Each end of an elastic band in a back-support suit needs a link to a strap, 12,000 links a year. The band is 50 mm wide and 1 mm thick, is sewn round the link for good, and at some links passes in two plies, one on the other. Opposite it pulls a sewn loop of 25 × 1 mm webbing, which the user must be able to take off by hand without tools, but which must not come off in use. The pull is up to 200 N, in line, up to 720 times an hour. The upper links must stop against a webbing bridge with an opening 28 mm wide. Every millimetre between the two pulls is lost to the band's stroke. The link lies near the wearer's back and is machine-washed.

A flat plate is the shortest link, and at this number one stroke of a compound die makes it. It is 68 × 22 × 3 mm, in 5052-H32, tumbled so that no edge frays the band, then anodised.

The band's slot is closed, 52.5 × 3.5 mm; two plies round the bar take 2.7 mm. The strap's slot is 29 mm wide, and a 2.5 mm gate parts its bar in the middle. The loop is bunched to one side and led out; lying flat, it covers the gate.

Both bars are 4.5 mm wide. The closed one sees 200 × 52.5 / 12 = 875 N·mm on 10.1 mm³, 86 MPa of about 190. Each half of the gated bar carries 100 N at 7.6 mm, 75 MPa. Opened at one end instead, it would see 286 MPa and bend.

The web between the slots is 6 mm, twice the thickness, for the punches. The 42 mm nose can't enter the 28 mm bridge.

The model, in FreeCAD:

```python
"""Spring fitting. A spring is changed with both its fittings: each strap's sewn loop is bunched to one side and led out through the gate. Lying flat, it covers the gate and stays on."""

import math

import FreeCAD as App
import Part
from FreeCAD import Vector

WEB_W = 25


def pattern(corners):
    """A flat pattern from its corners and their radii."""
    points = [Vector(x, y, 0) for x, y, radius in corners]
    arcs = []
    for i, (x, y, radius) in enumerate(corners):
        p = points[i]
        u = (points[i - 1] - p).normalize()
        v = (points[(i + 1) % len(points)] - p).normalize()
        half = u.getAngle(v) / 2
        setback = radius / math.tan(half)
        middle = p + (u + v).normalize() * (radius / math.sin(half) - radius)
        arcs.append(Part.Arc(p + u * setback, middle, p + v * setback).toShape())
    edges = []
    for i, arc in enumerate(arcs):
        edges.append(Part.makeLine(arcs[i - 1].Vertexes[-1].Point, arc.Vertexes[0].Point))
        edges.append(arc)
    return Part.Face(Part.Wire(edges))


ELASTIC_W = 50
FITTING_T, FITTING_W, FITTING_NOSE_W, FITTING_BAR, FITTING_SLOT, FITTING_PITCH = 3, 68, 42, 4.5, 3.5, 17.5
FITTING_GATE = 2.5  # parts the narrow bar in its middle, inside the strap's loop
FITTING_NOSE, FITTING_SEAT, FITTING_EYE_W = FITTING_PITCH + FITTING_BAR / 2, FITTING_PITCH - FITTING_BAR / 2, WEB_W + 4  # the narrow bar's two edges, and its slot
FITTING_HALF = [(-FITTING_BAR / 2, FITTING_W / 2, 3), (FITTING_BAR + FITTING_SLOT, FITTING_W / 2, 5), (FITTING_NOSE, FITTING_NOSE_W / 2, 3),
                (FITTING_NOSE, FITTING_GATE / 2, 1.5), (FITTING_SEAT, FITTING_GATE / 2, 1.5),
                (FITTING_SEAT, FITTING_EYE_W / 2, 1.7), (FITTING_SEAT - FITTING_SLOT, FITTING_EYE_W / 2, 1.7)]
FITTING_OUTLINE = [(x, -y, radius) for x, y, radius in FITTING_HALF] + FITTING_HALF[::-1]
ELASTIC_SLOT_AT, ELASTIC_SLOT_L = (FITTING_BAR + FITTING_SLOT) / 2, ELASTIC_W + 2.5

r = FITTING_SLOT / 2
h = ELASTIC_SLOT_L / 2 - r
a, b = Vector(ELASTIC_SLOT_AT + r, -h, 0), Vector(ELASTIC_SLOT_AT + r, h, 0)
c, d = Vector(ELASTIC_SLOT_AT - r, h, 0), Vector(ELASTIC_SLOT_AT - r, -h, 0)
slot = Part.Face(Part.Wire([
    Part.makeLine(a, b),
    Part.Arc(b, Vector(ELASTIC_SLOT_AT, h + r, 0), c).toShape(),
    Part.makeLine(c, d),
    Part.Arc(d, Vector(ELASTIC_SLOT_AT, -h - r, 0), a).toShape(),
]))

thickness = Vector(0, 0, FITTING_T)
fitting = pattern(FITTING_OUTLINE).extrude(thickness).cut(slot.extrude(thickness))

result = fitting.translated(Vector(0, 0, -FITTING_T / 2))
Part.show(result)
```
